A plastic engine hood stands on a mower's sheet-steel top panel. It must be fixed without any screw showing on the hood, and must come off for repair.

Design the fixing for one flank; the hood has two, which makes 600 parts a year. The datum is the line where the hood's inner face meets the panel's top face. From there the hood wall rises, leaning inward by 3.6° from square to the panel. The wall is 3.2 mm ASA and can be glued on its inside.

The panel is 2 mm steel. M4 screws can come up from below, 50 mm to both sides of the middle and 24 mm inside the line. The panel's large opening begins 37 mm inside the line at the nearest point.

People will lift the panel by the hood: allow 100 N for each flank. The bay is warm and damp, and the engine shakes everything.

The hood can only be glued and the panel only screwed, so the part is an angle with one face for each. It is 3 mm S235, 150 mm long, laser-cut and folded.

The upright leg is 19 mm high and leans inward by the hood's 3.6°, so the adhesive layer has an even thickness. Above the bend about 13 mm of it is flat. That gives some 1,900 mm² of glue, and 100 N loads it with only 0.05 MPa, which leaves plenty for heat and ageing.

The foot is 34 mm wide and stops short of the panel's opening. It has two holes of 5.4 mm for self-clinching M4 nuts, 100 mm apart and 24 mm in from the line. The nuts stay on the rail, so one person can undo the screws from below and lift the hood off.

Zinc plating protects it, and is done before the nuts are pressed in.

CAD program (CadQuery, mm):

```python
"""Hood rail."""

import math
import cadquery as cq

REAR_RISE = 0.077
HOOD_BASE = [(104, -378, 502), (221, -50, 569), (199, 195, 588)]
HOOD_DRAFT = (6, 5, 4, 10)  # nose, cheek, flank, rear
HOOD_RAIL_L = 150
HOOD_RAIL_T = 3
HOOD_RAIL_HOLES = [(-50, -24), (50, -24)]
CLINCH_HOLE = 5.4


def hood_flank():
    """The normal of the hood's flank, facing out, on the left side."""
    a, b = cq.Vector(*HOOD_BASE[1]), cq.Vector(*HOOD_BASE[2])
    draft = math.radians(HOOD_DRAFT[2])
    run = (b - a).normalized()
    out = run.cross(cq.Vector(0, 0, 1)).normalized()
    return out * math.cos(draft) + out.cross(run) * math.sin(draft)


lean = hood_flank().dot(cq.Vector(0, -REAR_RISE, 1).normalized())
rise = math.sqrt(1 - lean * lean)
tip = (-19 * lean, 19 * rise)
inner_y = -HOOD_RAIL_T * (1 + lean) / rise  # the inside corner of the fold

rail = (
    cq.Workplane("YZ")
    .polyline([
        (-34, 0),
        (0, 0),
        tip,
        (tip[0] - HOOD_RAIL_T * rise, tip[1] - HOOD_RAIL_T * lean),
        (inner_y, HOOD_RAIL_T),
        (-34, HOOD_RAIL_T),
    ])
    .close()
    .extrude(HOOD_RAIL_L / 2, both=True)
)

# inside radius of one thickness
rail = rail.edges(cq.selectors.NearestToPointSelector((0, 0, 0))).fillet(2 * HOOD_RAIL_T)
rail = rail.edges(cq.selectors.NearestToPointSelector((0, inner_y, HOOD_RAIL_T))).fillet(HOOD_RAIL_T)

holes = (
    cq.Workplane("XY", origin=(0, 0, -1))
    .pushPoints(HOOD_RAIL_HOLES)
    .circle(CLINCH_HOLE / 2)
    .extrude(HOOD_RAIL_T + 2)
)

result = rail.cut(holes)
```
